A robot gripper's body is screwed to a coupling, and a circuit board of 51 mm diameter sits in the room between them. Splashes that creep in along the screws must not reach it.

- Sealing faces: two flat rings, 52 mm inside and 71 mm outside. They are 1 mm apart once the metal rims outside them have closed.
- Through this gap pass four M5 screws on a 63 mm circle, at 27°, 153°, 207° and 333°, and a 3 mm dowel on the same circle at 60°.
- The seal must not keep the metal rims from closing.
- It is put into the body before the coupling is joined to it, and is replaced whenever the gripper is opened.
- Yearly need: 7,000, plus spares.

The metal rims set the gap, so the seal has to be soft enough to follow. Closed-cell foam 1.5 mm thick is squeezed by a third in the 1 mm gap and hardly loads the screws; an O-ring would need a groove and more force.

The line that matters runs inside the screws. The ring spans 51.8 to 70.6 mm, and from its bore to the screw openings an unbroken band of 3 mm remains all the way round. Water that comes down a screw stops there.

Round holes for the screws would leave only 1.2 mm of foam outside them, which tears when the piece is stripped from the die or handled. So the four openings, 5.1 mm wide, run out to the edge as slots, and so does the 3.5 mm one for the dowel. The slots also show which way round it goes. A steel-rule die cuts the whole outline in one stroke.

The model, in FreeCAD:

```python
"""Gripper gasket."""

import FreeCAD as App
import Part
from FreeCAD import Vector

GRIPPER_R = 37.5
GRIPPER_CIRCLE = 63
SCALLOPS = (27, 153, 207, 333)
BOARD_ROOM = (26, 29)
BOSS_R = 35.5
HAND_GASKET = 1.5
DOWEL = 3


def spoke(start, end, width, angle):
    """A round-ended bar along a radius."""
    r = width / 2
    bar = Part.Wire([
        Part.LineSegment(Vector(start, -r, 0), Vector(end, -r, 0)).toShape(),
        Part.Arc(Vector(end, -r, 0), Vector(end + r, 0, 0), Vector(end, r, 0)).toShape(),
        Part.LineSegment(Vector(end, r, 0), Vector(start, r, 0)).toShape(),
        Part.Arc(Vector(start, r, 0), Vector(start - r, 0, 0), Vector(start, -r, 0)).toShape(),
    ])
    return Part.Face(bar).rotated(Vector(0, 0, 0), Vector(0, 0, 1), angle)


GRIPPER_PIN_AT = (GRIPPER_CIRCLE / 2, 60)

gasket = Part.makeCylinder(BOSS_R - 0.2, HAND_GASKET)
gasket = gasket.cut(Part.makeCylinder(BOARD_ROOM[0] - 0.1, HAND_GASKET))
spokes = [spoke(GRIPPER_CIRCLE / 2, GRIPPER_R, 5.1, angle) for angle in SCALLOPS]
spokes.append(spoke(GRIPPER_PIN_AT[0], GRIPPER_R, DOWEL + 0.5, GRIPPER_PIN_AT[1]))
for bar in spokes:
    gasket = gasket.cut(bar.extrude(Vector(0, 0, HAND_GASKET)))

result = gasket.removeSplitter()
Part.show(result)
```
